On the shoulder of a hired-out robot arm, a servo motor stands out sideways and needs protection from knocks and hose water. Measured from the motor's axis and the machined seat on the arm, the motor is 80 mm square and ends 134.5 mm above the seat. From 2.5 mm above the seat to its end, its four corners are cut away by 14 mm each way. Its plugs reach 48 mm to the rear, and their leads enter through a Ø20 hole 71.5 mm rearward and 25 mm down. The seat is round, of radius 64, with a tail of radius 22 centred 76 mm rearward and 30 mm down. M4 threads lie 59.5 mm ahead, above and below the axis, and at 92.5 mm rearward, 33 mm down. A gasket 0.8 mm thick lies between. The maker needs 300 a year and has no hard tooling for metal.

What is wanted is a deep, knock-proof hood with a bulge on one side for plugs and leads. Sand casting in A356 gives that shape in one piece without a metal die. The wall is 3.6 mm, and the outside is painted.

The hood is 142 mm high. With the gasket its roof inside lies 139.2 mm above the seat, 4.7 mm clear of the motor. The walls lean in by 3 to 6 mm over the height, so the pattern draws from the sand, and the roof's edge is rounded to 9 mm. To the rear the outline swells to 87 mm behind the axis, which leaves room for the leads to turn from the hole into the plugs.

The flange follows the seat and is 6.5 mm thick. Only its underside, four Ø4.5 holes and their Ø14 screw seats are machined. The seats leave 5 mm of metal under the heads, and the heads stand clear of the hood's wall, so a straight key reaches every screw.

The part in FreeCAD (millimetres):

```python
"""Shoulder motor cover. The origin is on the motor's axis, in the flange's underside, which lies a gasket above the seat; X points forward, Y down and Z out to the roof."""

import math
import FreeCAD as App
import Part
from FreeCAD import Vector


def flipped(spots):
    """The same spots seen from the other side."""
    return [(u, -v) for u, v in spots]


CLEAR = {3: 3.4, 4: 4.5, 5: 5.5, 6: 6.6}

STOCK = 2.5  # left on a casting where it is machined; the foundry delivers the castings aged to T6
TAPER = 2
MOTOR_PAD_R = 64
MOTOR_PAD_TAIL = (-76, -30)
MOTOR_PAD_TAIL_R = 22
MOTOR_COVER_SPOTS = [(59.5, 0), (0, 59.5), (0, -59.5), (-92.5, -33)]
MOTOR_COVER_OUTLINE = [(50, 0, 3), (49.5, 24, 3), (44.5, 43, 3), (26, 49.5, 3), (0, 50, 3), (-26, 49.5, 3), (-46, 41, 3), (-64, 21, 4), (-79, -1, 5), (-87, -23, 6), (-80, -42, 5), (-58, -49.5, 3),
                       (-28, -50, 3), (0, -50, 3), (26, -49.5, 3), (44.5, -43, 3), (49.5, -24, 3)]  # ahead of the motor's axis, above it, how far the wall leans in
MOTOR_COVER_HIGH, MOTOR_COVER_FLANGE, MOTOR_COVER_SEAT, MOTOR_COVER_R, COVER_WALL = 142, 6.5, 5, 9, 3.6


def pillow(outline, levels, inset=0.0):
    """A crowned solid over a smooth outline (u, v, flank). Each level is a height and the share of the flank by which the outline has drawn in there."""
    points = [Vector(u, v, 0) for u, v, _ in outline]
    steps = [b - a for a, b in zip(points, points[1:] + points[:1])]
    run = [0.0]
    for step in steps:
        run.append(run[-1] + step.Length)
    ways = [Vector(step).normalize() for step in steps]
    inward = [Vector(0, 0, 1).cross(ways[k] + ways[k - 1]).normalize() for k in range(len(points))]
    wires = []
    for high, share in levels:
        rim = [p + way * (inset + share * row[2]) + Vector(0, 0, high) for p, way, row in zip(points, inward, outline)]
        curve = Part.BSplineCurve()
        curve.interpolate(Points=rim, PeriodicFlag=True, Parameters=run)
        wires.append(Part.Wire([curve.toShape()]))
    return Part.makeLoft(wires, True)


def motor_pad_outline(z):
    """The seat of the shoulder motor's cover: round about the axis, with a tail over the leads' hole."""
    inset = (z + STOCK) * math.tan(math.radians(TAPER))
    pad_r, tail_r = MOTOR_PAD_R - inset, MOTOR_PAD_TAIL_R - inset
    tail = Vector(*flipped([MOTOR_PAD_TAIL])[0], 0)
    turn = math.degrees(math.acos((pad_r - tail_r) / tail.Length))
    out = Vector(tail).normalize()
    a, b = [App.Rotation(Vector(0, 0, 1), way * turn).multVec(out) for way in (1, -1)]
    centre = Vector(0, 0, z)
    tail = tail + centre
    return Part.Wire([
        Part.Arc(centre + a * pad_r, centre - out * pad_r, centre + b * pad_r).toShape(),
        Part.LineSegment(centre + b * pad_r, tail + b * tail_r).toShape(),
        Part.Arc(tail + b * tail_r, tail + out * tail_r, tail + a * tail_r).toShape(),
        Part.LineSegment(tail + a * tail_r, centre + a * pad_r).toShape(),
    ])


def motor_cover_cup(wall):
    high = MOTOR_COVER_HIGH - wall
    cup = pillow([(u, -v, lean) for u, v, lean in MOTOR_COVER_OUTLINE[::-1]], [(-STOCK if wall else 1, 0), (high, 1)], wall)
    return cup.makeFillet(MOTOR_COVER_R - wall, [e for e in cup.Edges if e.BoundBox.ZMin > high - 1])


def motor_cover_skin():
    flange = Part.makeLoft([motor_pad_outline(0), motor_pad_outline(MOTOR_COVER_FLANGE)], True, True)
    skin = flange.fuse(motor_cover_cup(0))
    top = [f for f in skin.Faces if isinstance(f.Surface, Part.Plane) and abs(f.CenterOfMass.z - MOTOR_COVER_FLANGE) < 0.01][0]
    foot = min(top.Wires, key=lambda w: w.Length)
    return skin.makeFillet(2.5, foot.Edges)


cover = motor_cover_skin().cut(motor_cover_cup(COVER_WALL))
for x, y in flipped(MOTOR_COVER_SPOTS):
    cover = cover.cut(Part.makeCylinder(CLEAR[4] / 2, MOTOR_COVER_FLANGE, Vector(x, y, 0)))
    cover = cover.cut(Part.makeCylinder(14 / 2, MOTOR_COVER_HIGH - MOTOR_COVER_SEAT, Vector(x, y, MOTOR_COVER_SEAT)))

result = cover
Part.show(result)
```
